Where a servo's lead leaves the case, it needs something that keeps it from kinking at the edge and closes the opening against dust. The lead is flat: three wires side by side, each 1.3 mm across.

Datum is the outer face of the case's end wall, at the lead's centre, with outward positive. The wall is 1.2 thick. The opening in it is 6 wide and 2.9 high, centred on the lead. It is a notch, open at the bottom until a flat cover closes it, so the part goes in from below with the lead already through it.

Inside the wall there is room 1.8 deep and 8.2 wide, reaching 2.6 below the lead's centre. Outside, stay within 4 mm, because the servo is tipped through a tight cut-out. People pull on this lead, and the part must not come out with it. 100,000 a year.

Closing the case can do the gripping, so the part is soft and slightly too big. Its neck is 6.4 x 3.3 mm in a 6 x 2.9 mm opening. When the cover shuts, the neck is squeezed round the lead and fills the gap against dust.

The slot for the wires is 3.9 mm wide but only 1.1 mm high, so it already holds the 1.3 mm wires before assembly.

A flange on each side of the wall, 7.8 x 4.7 mm and 0.9 mm thick, stops the part from being pulled out or pushed in. The groove between them is 1.3 mm wide, which gives the 1.2 mm wall 0.1 mm of play.

Outside, a nose tapers to 5.3 x 2.7 mm at 3 mm from the wall. It gets more flexible toward its tip, so the lead bends in a curve and not at an edge. TPE gives the softness and can be injection moulded.

The model, in CadQuery:

```python
"""Strain relief. The lead runs along x; x = 0 is the case's outer face."""

import cadquery as cq

WALL = 1.2
LOWER_SEAM = 2
PLAY = 0.1
BOARD_T = 0.8
BOARD_TOP = LOWER_SEAM + BOARD_T
WIRE_D = 1.3
LEAD_Z = BOARD_TOP + WIRE_D / 2
NOTCH_W = 6
NOTCH_H = 2 * (LEAD_Z - LOWER_SEAM)
RELIEF_FLANGE, RELIEF_FLANGE_T, RELIEF_NOSE, RELIEF_TIP_WALL, RELIEF_R = 0.9, 0.9, 3, 0.7, 0.6
RELIEF_SQUEEZE, RELIEF_SLOT = 0.4, 1.1  # closing the case squeezes the relief round the lead


def rounded_rect(width, height):
    return cq.Sketch().rect(width, height).vertices().fillet(RELIEF_R).reset()


groove = WALL + PLAY
neck = (
    cq.Workplane("YZ")
    .placeSketch(rounded_rect(NOTCH_W + RELIEF_SQUEEZE, NOTCH_H + RELIEF_SQUEEZE))
    .extrude(-groove)
)
flange = rounded_rect(NOTCH_W + 2 * RELIEF_FLANGE, NOTCH_H + 2 * RELIEF_FLANGE)
inner_flange = (
    cq.Workplane("YZ").workplane(offset=-groove).placeSketch(flange).extrude(-RELIEF_FLANGE_T)
)
outer_flange = cq.Workplane("YZ").placeSketch(flange).extrude(RELIEF_FLANGE_T)

nose_base = rounded_rect(NOTCH_W + RELIEF_FLANGE, NOTCH_H + RELIEF_FLANGE)
nose_tip = rounded_rect(3 * WIRE_D + 2 * RELIEF_TIP_WALL, WIRE_D + 2 * RELIEF_TIP_WALL)
nose = (
    cq.Workplane("YZ")
    .workplane(offset=RELIEF_FLANGE_T)
    .placeSketch(nose_base, nose_tip.moved(cq.Location((0, 0, RELIEF_NOSE - RELIEF_FLANGE_T))))
    .loft()
)

slot = cq.Workplane("YZ").slot2D(3 * WIRE_D, RELIEF_SLOT).extrude(RELIEF_NOSE, both=True)

result = neck.union(inner_flange).union(outer_flange).union(nose).cut(slot)
```
